- The fixed axle on which a mower track's front idler turns.
- Datum: the idler's middle plane. The idler has two 6204 bearings (20 × 47 × 14 mm), pressed in with their outer faces 25 mm to each side.
- A spacer ring, 5.6 mm long with a 19.96 mm bore, stands outside each bearing and stays on the axle.
- Beyond them are the fork's cheeks: 6.35 mm plates with 10.5 mm holes, inner faces 31.25 mm to each side. They can spring inward a little.
- The idler, with axle and spacers, must drop in between the cheeks and come out again for new bearings.
- The bearings must not be loaded endwise by the clamping.
- Worst radial load: 3.3 kN, shared by both bearings. Mud and water; 1,000 a year.

The outer rings turn and are pressed in, so the inner rings may slide. I turn the journals to 19.99 mm: an easy fit in the bearings, yet 0.03 mm of press in the spacers.

Between the journals the bar stays at 25.4 mm for 21.7 mm. Its shoulders and the spacers leave each inner ring 0.15 mm of float on either side, so clamping can't preload the balls.

The axle is 61.5 mm long, 1 mm less than the gap. It drops in freely, and an M10 bolt into each tapped end draws the cheeks on to it. The threads are 19 mm deep.

Half the load, 1.65 kN, acts 12.75 mm from the axle's end. That is 21 N m on a hollow journal of about 736 mm³, or 29 MPa. Strength is no issue, so free-cutting steel is chosen for quick turning and tapping, with zinc plating against rust everywhere but on the journals.

The model, in build123d:

```python
"""Idler axle."""

from functools import cache
from build123d import *

PITCH = {3: 0.5, 4: 0.7, 5: 0.8, 6: 1, 8: 1.25, 10: 1.5, 12: 1.75, 16: 2}
LEAD = 0.5
BRG_W = 14
JOURNAL_D = 19.99
AXLE_TAP, AXLE_DRILL = 19, 24
SPACER_L = 5.6
RING_FLOAT = 0.15
IDLER_HALF = 25
CARRIER_BAR = 25.4
HANGING = (Align.CENTER, Align.CENTER, Align.MAX)


def rim_edges(part, d):
    """The circular edges of this diameter at the two ends of a turned piece."""
    groups = part.edges().filter_by(GeomType.CIRCLE).filter_by(lambda e: abs(2 * e.radius - d) < 1e-3).group_by(Axis.Z)
    return groups[0] + groups[-1]


def axle(middle_d, shoulder, end):
    """A bar between two bearing journals, tapped M10 at each end."""
    with BuildPart() as shaft:
        Cylinder(JOURNAL_D / 2, 2 * end)
        chamfer(rim_edges(shaft, JOURNAL_D), LEAD)
        Cylinder(middle_d / 2, 2 * shoulder)
        with Locations(Pos(0, 0, end), Pos(0, 0, -end) * Rot(180, 0, 0)):
            Cylinder(10 / 2, AXLE_TAP, align=HANGING, mode=Mode.SUBTRACT)
            Cylinder((10 - PITCH[10]) / 2, AXLE_DRILL, align=HANGING, mode=Mode.SUBTRACT)
    return shaft.part


IDLER_AXLE = (CARRIER_BAR, IDLER_HALF - BRG_W - RING_FLOAT, IDLER_HALF + RING_FLOAT + SPACER_L)


@cache
def make_idler_axle():
    return axle(*IDLER_AXLE)


result = make_idler_axle()
```
